Crews change a drone's antennas by hand, often in gloves. The brass hexagons they have to turn are only 8 mm across flats, so each gets a finger grip.

- Two hexagons per antenna: a socket nut 9 mm long, and the antenna's own plug, 8.5 mm long. One grip must suit both.
- It goes on along the axis and stays on for good.
- Tightening torque: about 0.5 N m by hand.
- Room: 17 mm across, as the base is cut back only that far round each nut.
- Rain, sun and frost.
- Quantity: 30,000 a year.

On a bare 8 mm hexagon, 0.5 N m asks for about 125 N at the flats. At 16.5 mm across, the fingers need only 60 N, and the grip still turns within the 17 mm of room. Twelve grooves, 1.8 mm wide, leave ribs that a glove can hold.

The collar is 8.5 mm high, the length of the shorter hexagon, so one part fits both places. Its bore is a hexagon that carries the torque by shape. It starts 8.26 mm across flats and tapers to about 8.1, which leaves a thin gap for adhesive. The glue only has to keep the collar from sliding off. The far end flares a little.

At 30,000 a year it is a simple two-part moulding, and glass-filled nylon keeps the hexagon's corners from rounding. Grooves and bore all run along the axis, so the mould opens without slides.

The part in CadQuery (millimetres):

```python
"""Antenna collar."""

import math
import cadquery as cq

LEAD_IN = 0.4
DRAFT = 1
CORE_DRAFT = 0.6
SMA_AF = 8
COLLAR_D = 16.5
COLLAR_H = 8.5
COLLAR_RIBS = 12
COLLAR_GROOVE = 1.8


def across_corners(af):
    return af / math.cos(math.radians(30))


def collar_core():
    """The hexagon turns the nut, with room for the adhesive that keeps the collar on."""
    return (
        cq.Workplane("XY")
        .polygon(6, across_corners(SMA_AF + 0.26))
        .extrude(COLLAR_H - LEAD_IN, taper=CORE_DRAFT)
    )


lean = COLLAR_H * math.tan(math.radians(DRAFT))
body = cq.Solid.makeCone(COLLAR_D / 2, COLLAR_D / 2 - lean, COLLAR_H)
groove = cq.Solid.makeCone(COLLAR_GROOVE / 2, COLLAR_GROOVE / 2 + lean, COLLAR_H)
grooves = (
    cq.Workplane("XY")
    .polarArray(COLLAR_D / 2, 180 / COLLAR_RIBS, 360, COLLAR_RIBS)
    .eachpoint(groove)
)
lead_in = (
    cq.Workplane("XY", origin=(0, 0, COLLAR_H - LEAD_IN - 0.1))
    .polygon(6, across_corners(SMA_AF - 0.2))
    .workplane(offset=LEAD_IN + 0.1)
    .polygon(6, across_corners(SMA_AF + 2 * LEAD_IN))
    .loft()
)

result = (
    cq.Workplane(obj=body)
    .faces(">Z")
    .edges()
    .chamfer(0.8)
    .cut(grooves)
    .cut(collar_core())
    .cut(lead_in)
)
```
